Idle crank for a shaking incubator. Four of them support the table's corners and stop it from turning while it runs on a 25 mm circle. Heights are in mm from the top of the fixed post.
- Post: two bearings of 10 × 26 × 8 inside it, from −16 to 0.
- Table socket: one bearing of the same size, from 16 to 24, on an axis 12.5 from the post's. The socket's underside is at 14.
- Bearing faces: only the inner rings may be touched, up to 15 diameter.
- Orbit: 25 diameter within 0.5, the same at all corners.
- Load: 120 N downward at the table's bearing, up to 400 rpm.
- Surroundings: 65 °C, spilt culture, detergent and 70% ethanol, with the crank exposed between post and table.
- Number: 2400 a year.

Two parallel journals 12.5 mm apart make the orbit, so I turn the crank from one bar and shift it in the chuck for the second journal. In one piece, no joint can alter the throw. Stainless 303 cuts freely and needs no coating, which would upset the bearing fits. It is passivated.

A round disc joins the journals. At 42 mm it is just large enough to carry the pin's 14 mm shoulder, and it needs no milling as an arm would. It is 10 mm thick and fills the 14 mm between post and socket with 2 mm free on either side.

The 14 mm shoulders rest on the inner rings alone and carry the table's weight from bearing to bearing. The journals are 10.01 mm, a light press fit.

The highest bending is in the lower journal: 120 × 12.5 = 1500 N mm over 98 mm³ gives 15 MPa. The bearing bore therefore sets the diameter, and strength doesn't.

The part in FreeCAD (millimetres):

```python
"""Corner crank. The origin is on the post's axis, and the post's top, the brief's datum, is at z = 60."""

import FreeCAD as App
import Part
from FreeCAD import Vector

THROW, FIT = 12.5, 0.01  # FIT: the bearings' interference, on the journals' diameter
CORNER_BEARING = (10, 26, 8)
POST_BEARING_ZS = (44, 52)
CRANK_BEARING_Z = 76
JOURNAL_R = (CORNER_BEARING[0] + FIT) / 2
CRANK_OUT = [(JOURNAL_R, POST_BEARING_ZS[0], 0.5), (JOURNAL_R, 60), (7, 60), (7, 62), (21, 62, 0.5), (21, 72)]
CRANK_PIN = [(7, 72), (7, CRANK_BEARING_Z), (JOURNAL_R, CRANK_BEARING_Z), (JOURNAL_R, 84, 0.5)]


def outline(outer):
    """The closed half section of a turned piece."""
    ring = [*outer, (0, outer[-1][1]), (0, outer[0][1])]
    corners = []
    for before, (r, z, *cut), after in zip([ring[-1], *ring], ring, [*ring[1:], ring[0]]):
        ways = [Vector(p[0] - r, 0, p[1] - z).normalize() * cut[0] for p in (before, after)] if cut else [Vector()]
        corners += [Vector(r, 0, z) + way for way in ways]
    return corners


def turned(outer):
    corners = outline(outer)
    face = Part.Face(Part.makePolygon([*corners, corners[0]]))
    return face.revolve(Vector(0, 0, 0), Vector(0, 0, 1), 360)


crank = turned(CRANK_OUT)
pin = turned(CRANK_PIN).translated(Vector(THROW, 0, 0))

result = crank.fuse(pin).removeSplitter()
Part.show(result)
```
